Twenty hoods a year are needed to close the top of a water turbine, keep its spray in, and come off by crane to free the rotor. The flat joint lies at the height of the 115 mm shaft; with x along the shaft and y across it, the base offers M16 threads at (±138, ±434), (±302, ±350) and (±304, ±185) and 12 mm dowel holes at (0, ±434), and neighbouring parts leave 350 mm to each side in x and 550 mm above the joint. Inside turn a 606 mm wheel with its nut, between x = 66 and 236, and two flingers of 186 mm at x = ±(270 to 300), which throw off water at 1,000 rpm; the base holds the lower halves of their chambers, 208 mm across inside from x = ±(260 to 309), and this part must close them.

The hood carries no pressure, only spray and its own weight on the crane, so cast iron with a 14 mm wall is enough. A foam pattern in sand suits 20 a year and forms dome, chambers and lugs in one piece.

The dome is a half cylinder of 405 mm radius, which leaves 88 mm round the wheel for water to fall away. Its large edges are rounded to 105 mm. Each flinger chamber is cast 208 mm across, 11 mm clear of the flinger, and the shaft passes through 119 mm holes with 2 mm all round.

The rim is 646 × 920 mm and 21.5 mm thick, spot-faced to 20 mm under the twelve bolts. Two reamed dowel holes bring the half bores back over the shaft each time the hood is refitted. Two lugs with 36 mm eyes, 205 mm either side of the middle, take the slings. Only the joint, holes, spot faces and half bores are machined.

CAD program (CadQuery, mm):

```python
"""Hood."""

import math
import cadquery as cq


def tan(angle):
    return math.tan(math.radians(angle))


def corners(x, y):
    return [(-x, -y), (x, -y), (x, y), (-x, y)]


SIDES = (-1, 1)
BLEND_R = 12
SMALL_BLEND_R = 6
EDGE_R = 5
SPOT = 1.5  # depth of a spot face
SPOT_D = {8: 15, 10: 22, 12: 20, 16: 32, 20: 40}
HOOD_R, HOOD_W, HOOD_EDGE_R, HOOD_DRAFT, HOOD_WALL = 405, 564, 105, 2, 14
RIM_W, RIM_L, RIM_R, RIM_T = 646, 920, 100, 20
HOOD_BOLTS = corners(138, 434) + corners(302, 350) + corners(304, 185)
HOOD_DOWELS = [(0, -434), (0, 434)]
DOWEL_D = 12
LUG_Y, LUG_Z, LUG_R, LUG_W, LUG_L, LUG_HOLE = 205, 392, 42, 56, 110, 36
SPLASH_D = 236
SPLASH_IN_X = 246
SPLASH_WALL = 14
SPLASH_BORE = 119
METRIC = {4: (0.7, 4.5, 7, 2.8, 3.2, 7), 5: (0.8, 5.5, 8, 3.5, 4.7, 8.5), 6: (1, 6.6, 10, 4, 5.2, 10), 8: (1.25, 9, 13, 5.3, 6.8, 13), 10: (1.5, 11, 16, 6.4, 8.4, 16),
          12: (1.75, 13.5, 18, 7.5, 10.8, 18), 16: (2, 17.5, 24, 10, 14.8, 24), 20: (2.5, 22, 30, 12.5, 18, 30), 24: (3, 26, 36, 15, 21.5, 36)}


def bolt_holes(body, m, seat, places, hole=None):
    """Through a cast flange from z = 0, with a spot face at the height seat."""
    holes = cq.Workplane("XY").pushPoints(places).circle((hole or METRIC[m][1]) / 2).extrude(seat)
    spots = cq.Workplane("XY", origin=(0, 0, seat)).pushPoints(places).circle(SPOT_D[m] / 2).extrude(3 * SPOT)
    return body.cut(holes).cut(spots)


def splash_rooms(body):
    depth = RIM_W / 2 - SPLASH_IN_X - 2 * SPLASH_WALL
    for side in SIDES:
        room = (
            cq.Workplane("YZ", origin=(side * (SPLASH_IN_X + SPLASH_WALL), 0, 0))
            .circle(SPLASH_D / 2 - SPLASH_WALL)
            .extrude(side * depth)
        )
        body = body.cut(room)
    return body


def dome(inset):
    half, radius = HOOD_W / 2 - inset, HOOD_R - inset
    lean = 2 * radius * tan(HOOD_DRAFT)
    drafted = (
        cq.Workplane("XZ", origin=(0, 2 * radius, 0))
        .polyline([(-half, 0), (half, 0), (half - lean, 2 * radius), (lean - half, 2 * radius)])
        .close()
        .extrude(4 * radius)
    )
    return (
        cq.Workplane("YZ", origin=(-HOOD_W, 0, 0))
        .moveTo(-radius, 0)
        .threePointArc((0, radius), (radius, 0))
        .close()
        .extrude(2 * HOOD_W)
        .intersect(drafted)
        .edges()
        .filter(lambda e: e.Center().z > 1 and abs(e.Center().x) > 1)
        .fillet(HOOD_EDGE_R - inset)
    )


def on_chamber_seam(edge):
    """Where a splash chamber leaves the drafted side of the dome."""
    c = edge.Center()
    return 1 < c.z < SPLASH_D / 2 and abs(abs(c.x) - HOOD_W / 2) < 10


def on_lug_seam(edge):
    """Where a lug stands on the round of the dome."""
    return all(
        abs(math.hypot(p.y, p.z) - HOOD_R) < 0.1 and abs(p.x) < LUG_W
        for p in (edge.startPoint(), edge.endPoint())
    )


def hood_casting():
    lug = (
        cq.Workplane("YZ", origin=(-LUG_W / 2, 0, 0))
        .pushPoints([(0, -LUG_L / 2)])
        .slot2D(LUG_L + 2 * LUG_R, 2 * LUG_R, 90)
        .moveTo(0, 0)
        .circle(LUG_HOLE / 2)
        .extrude(LUG_W)
        .faces("|X")
        .edges()
        .fillet(EDGE_R)
    )
    chambers = (
        cq.Workplane("XY")
        .moveTo(SPLASH_IN_X, 0)
        .lineTo(SPLASH_IN_X, SPLASH_D / 2 - BLEND_R)
        .tangentArcPoint((BLEND_R, BLEND_R))
        .lineTo(RIM_W / 2 - 1 - SPLASH_WALL, SPLASH_D / 2)
        .tangentArcPoint((SPLASH_WALL, -SPLASH_WALL))
        .lineTo(RIM_W / 2 - 1, 0)
        .close()
        .revolve(180, (0, 0, 0), (1, 0, 0))
        .mirror("YZ", union=True)
    )

    hood = dome(0).union(chambers).edges().filter(on_chamber_seam).fillet(BLEND_R)
    for side in SIDES:
        hood = hood.union(lug.translate((0, side * LUG_Y, LUG_Z)))
    hood = hood.edges().filter(on_lug_seam).fillet(SMALL_BLEND_R)

    hood = hood.union(cq.Workplane("XY").box(2 * RIM_W, 2 * RIM_L, RIM_T + SPOT, centered=(True, True, False)))
    rim_top = hood.faces("|Z").faces(">Z").val()
    hood = hood.newObject(rim_top.innerWires()[0].Edges()).fillet(EDGE_R)
    hood = hood.intersect(cq.Workplane("XY").rect(RIM_W, RIM_L).extrude(2 * HOOD_R).edges("|Z").fillet(RIM_R))

    hood = hood.cut(dome(HOOD_WALL).cut(chambers))
    return splash_rooms(hood)


hood = hood_casting()
hood = hood.cut(cq.Workplane("YZ", origin=(-RIM_W / 2, 0, 0)).circle(SPLASH_BORE / 2).extrude(RIM_W))
hood = bolt_holes(hood, 16, RIM_T, HOOD_BOLTS)
hood = bolt_holes(hood, 10, RIM_T, HOOD_DOWELS, DOWEL_D)

result = hood
```
